This upright guides a sliding member that raises an overhanging arm by 120 mm on a welding carriage. Heights are from the column's foot, which stands on a flat base. The sliding member is 40 mm wide and 160 mm tall, rests on the same base when down, and has a 60 degree dovetail along its full height: 17.8 mm wide at its mouth and 6.8 mm high. It slides on the front. The arm's head lies on top of it and reaches back over the column.

Behind the column is a bracket 39 mm high with two M4 threads at 30 mm, 9.8 mm apart. An M5 wing screw from behind, at 152 mm, locks the slide; its tip runs in a track in the dovetail, whose end stops the lift. A second one, in the slide 9 mm above its foot, presses on the groove's floor. The arm bends the column forwards with up to 15 N m, and the slide must not rattle. We build 150 a year.

When the member is fully up, what remains engaged has to carry 15 N m. A height of 159 mm stays 1 mm under the arm's head and leaves 39 mm of dovetail in mesh, so about 600 N pulls on the flanks at its upper end and as much presses back on the column at its lower end.

The column is milled from 6061, 40 mm wide to match the slide and 18 mm thick. Its groove has an 18 mm mouth and is 7 mm deep, which gives 0.1 mm of play on each side and 0.2 mm at the floor. The two wing screws push the slide forwards onto the flanks, which takes up the play. Behind the groove 11 mm remains. The whole grooved section has a modulus of about 1,280 mm³, so 15 N m gives 12 MPa.

The foot screws go in from the groove. Their heads sink 5.2 mm into its floor, so the slide passes over them. The wing screw's thread uses the full 11 mm.

CAD program (CadQuery, mm):

```python
"""Column."""

import math
import cadquery as cq

CLEARANCE = {3: 3.4, 4: 4.5, 5: 5.5, 6: 6.6, 8: 8.5, 10: 10.5}
COUNTERBORE = {3: 6.0, 4: 8.0, 5: 9.5}
BEAM_W = 40
COLUMN_T = 18
COLUMN_H = 159
UPPER_WING_Z = 152
COLUMN_SCREWS = [(y, 30) for y in (-4.9, 4.9)]
DOVE_MOUTH = 18
DOVE_DEPTH = 7
DOVE_ANGLE = 60
DOVE_FLARE = 1 / math.tan(math.radians(DOVE_ANGLE))


def dovetail(depth, play=0.0):
    """The dovetail's section, from its mouth at x = 0."""
    mouth, foot = DOVE_MOUTH / 2 - play, DOVE_MOUTH / 2 - play + depth * DOVE_FLARE
    return [(0, -mouth), (depth, -foot), (depth, foot), (0, mouth)]


slot = cq.Workplane("XY").polyline(dovetail(DOVE_DEPTH)).close().extrude(COLUMN_H)

result = (
    cq.Workplane("XY")
    .box(COLUMN_T, BEAM_W, COLUMN_H, centered=(False, True, False))
    .cut(slot)
    .copyWorkplane(cq.Workplane("YZ", origin=(COLUMN_T, 0, 0)))
    .pushPoints([(0, UPPER_WING_Z)])
    .hole(5, COLUMN_T - DOVE_DEPTH)
    .copyWorkplane(
        cq.Workplane(cq.Plane(origin=(DOVE_DEPTH, 0, 0), xDir=(0, -1, 0), normal=(-1, 0, 0)))
    )
    .pushPoints(COLUMN_SCREWS)
    .cboreHole(CLEARANCE[4], COUNTERBORE[4], 5.2, COLUMN_T - DOVE_DEPTH)
)
```
